This panel carries the wafer loader's controls behind an opening in its front cover. Datum: column axis on the bench; x forward, y right, z up, in mm.
- Cover: inner faces x 156.8 and z 183.3. Opening: y ±81, from z 132.5 over the edge back to x 93.5; in the top, behind x 138.5, it reaches y 89.7.
- Cover lugs: beyond y ±89.5, x 141 to 155.
- Front, as y/z: 25 toggles on one board, rows of 10, 10, 5 from -63/173, pitch 10 x 15.24; display 20 x 13.5 at 60/166.5; buzzer 60/148; flap magnet, 6 mm, 55/48.5; setting switches ±28/47 to 60.
- Boards' screws: y ±36, ±84.5; z 52, 118, 129; at ±84.5 also 176.
- Top, as x/y: 12 mm keys 123.5/42.3, /57.5, /77; 6 mm lamp 99.5/58.
- Supports: M3 at 132/±70, z 40; M2.5 at 117.5/±25, z 182.1.

Presses: 20 N. 200 a year.

Many openings and few pieces suit laser-cut sheet: 1.2 mm DC01, bent twice and painted. Top, front and foot are one piece, so keys, toggles and boards keep their places to each other.

The panel is 178 mm wide and passes the cover's lugs by 0.5 mm. The opening reaches further out on the right, so a 3 mm wing there closes it with 2.3 mm of lap. The wing ends at x 140, 1 mm before the lug.

Each row of toggles has one long window, 7.6 mm high. All 25 levers sit on one board and go in together, without each having to meet its own hole.

Fourteen 4.2 mm holes take pressed-in standoffs for the boards. The upper row has none at y ±36, where they would show in the opening.

A press on the keys goes into the foot and into the support screwed under the top. How far the sheet gives at 20 N is to be tested.

The model, in FreeCAD:

```python
"""Control panel."""

import FreeCAD as App
import Part
from FreeCAD import Vector

UP = Vector(0, 0, 1)
DOWN = Vector(0, 0, -1)
FRONT = Vector(1, 0, 0)
SIDES = (1, -1)
CLEAR = {2: 2.4, 2.5: 2.9, 3: 3.4, 4: 4.5, 5: 5.5}  # clearance holes
CLINCH_HOLE = 4.2
SHEET = 1.2
PLAY = 0.2
MAGNET_SEAT = 6.1
X_FACE, Z_DECK = 158, 184.5
MAGNET_AT = (55, 48.5)
SETTING_WINDOW = (-28, 28, 47, 60)
SETTING_R = 2
PANEL_X, PANEL_Z = X_FACE - SHEET, Z_DECK - SHEET
PANEL_HALF, PANEL_WING, PANEL_WING_END, PANEL_BACK, PANEL_FOOT = 89, 92, 140, 86, 40
OPENING_HALF = 81
OPENING_LOW = 132.5
TOGGLE_PITCH = 10
TOGGLE_ROW = 15.24
TOGGLE_Y = -63
TOGGLE_Z = 173
TOGGLE_ROWS = (10, 10, 5)
TOGGLE_CUT_W = 9.4
TOGGLE_CUT_H = 7.6
DISPLAY_AT = (60, 166.5)
DISPLAY = (20, 13.5)
DISPLAY_R = 0.8
BUZZER_AT, BUZZER_PITCH, BUZZER_HOLE_D = (60, 148), 3, 1.8
BUZZER_HOLES = [(BUZZER_AT[0] + a * BUZZER_PITCH, BUZZER_AT[1] + b * BUZZER_PITCH) for a, b in ((0, 0), (1, 0), (-1, 0), (0, 1), (0, -1))]
KEYS = [(123.5, y) for y in (42.3, 57.5, 77)]  # back, start, stop
KEY_BARREL = 12
LAMP_AT, LAMP_BARREL = (99.5, 58), 6
STAY_SCREWS = [(117.5, s * 25) for s in SIDES]
PANEL_SCREWS = [(132, s * 70) for s in SIDES]
BOARD_Y = (84.5, 36)
SWITCH_BOARD_Z, MAIN_BOARD_Z = (129, 176), (52, 118)  # rows of screws
BOARD_HOLES = [(s * y, z) for z in SWITCH_BOARD_Z + MAIN_BOARD_Z for y in BOARD_Y for s in SIDES if y > OPENING_HALF or z < OPENING_LOW]


def block(x0, x1, y0, y1, z0, z1):
    return Part.makeBox(x1 - x0, y1 - y0, z1 - z0, Vector(x0, y0, z0))


def level(points, z):
    return [(p[0], p[1], z) for p in points]


def drill(points, way, d, depth):
    return [Part.makeCylinder(d / 2, depth, Vector(*p), way) for p in points]


def window(y0, y1, z0, z1, x0, x1, r):
    """A block with round corners."""
    body = block(x0, x1, y0, y1, z0, z1)
    corners = [e for e in body.Edges if e.BoundBox.XLength > (x1 - x0) / 2]
    return body.makeFillet(r, corners)


def about(centre, size):
    return centre[0] - size[0] / 2, centre[0] + size[0] / 2, centre[1] - size[1] / 2, centre[1] + size[1] / 2


inside = PANEL_X - SHEET
foot_end = PANEL_SCREWS[0][0] - 6
PANEL_FOLD = [
    (PANEL_BACK, PANEL_Z),
    (PANEL_X, PANEL_Z),
    (PANEL_X, PANEL_FOOT),
    (foot_end, PANEL_FOOT),
    (foot_end, PANEL_FOOT + SHEET),
    (inside, PANEL_FOOT + SHEET),
    (inside, PANEL_Z - SHEET),
    (PANEL_BACK, PANEL_Z - SHEET),
]

# Bent sheet: inner bend radius SHEET, outer 2 * SHEET
section = Part.makePolygon([Vector(x, -PANEL_HALF, z) for x, z in PANEL_FOLD + PANEL_FOLD[:1]])
panel = Part.Face(section).extrude(Vector(0, 2 * PANEL_HALF, 0))
for x, radius in ((PANEL_X, 2 * SHEET), (inside, SHEET)):
    bends = [e for e in panel.Edges if e.BoundBox.YLength > PANEL_HALF and abs(e.CenterOfMass.x - x) < 0.01]
    panel = panel.makeFillet(radius, bends)

wing = block(PANEL_BACK, PANEL_WING_END, PANEL_HALF, PANEL_WING, PANEL_Z - SHEET, PANEL_Z)
panel = panel.fuse(wing).removeSplitter()

cuts = []
for row, n in enumerate(TOGGLE_ROWS):
    span = (n - 1) * TOGGLE_PITCH
    cuts.append(window(*about((TOGGLE_Y + span / 2, TOGGLE_Z - row * TOGGLE_ROW), (span + TOGGLE_CUT_W, TOGGLE_CUT_H)), inside, PANEL_X, SHEET / 2))
cuts.append(window(*about(DISPLAY_AT, DISPLAY), inside, PANEL_X, DISPLAY_R))
cuts.append(window(*SETTING_WINDOW, inside, PANEL_X, SETTING_R))
cuts += drill([(inside, y, z) for y, z in BUZZER_HOLES], FRONT, BUZZER_HOLE_D, SHEET)
cuts += drill([(inside, y, z) for y, z in BOARD_HOLES], FRONT, CLINCH_HOLE, SHEET)
cuts += drill([(inside, *MAGNET_AT)], FRONT, MAGNET_SEAT, SHEET)
cuts += drill(level(KEYS, PANEL_Z), DOWN, KEY_BARREL + PLAY, SHEET)
cuts += drill([(*LAMP_AT, PANEL_Z)], DOWN, LAMP_BARREL + PLAY, SHEET)
cuts += drill(level(STAY_SCREWS, PANEL_Z), DOWN, CLEAR[2.5], SHEET)
cuts += drill(level(PANEL_SCREWS, PANEL_FOOT), UP, CLEAR[3], SHEET)

result = panel.cut(cuts)
Part.show(result)
```
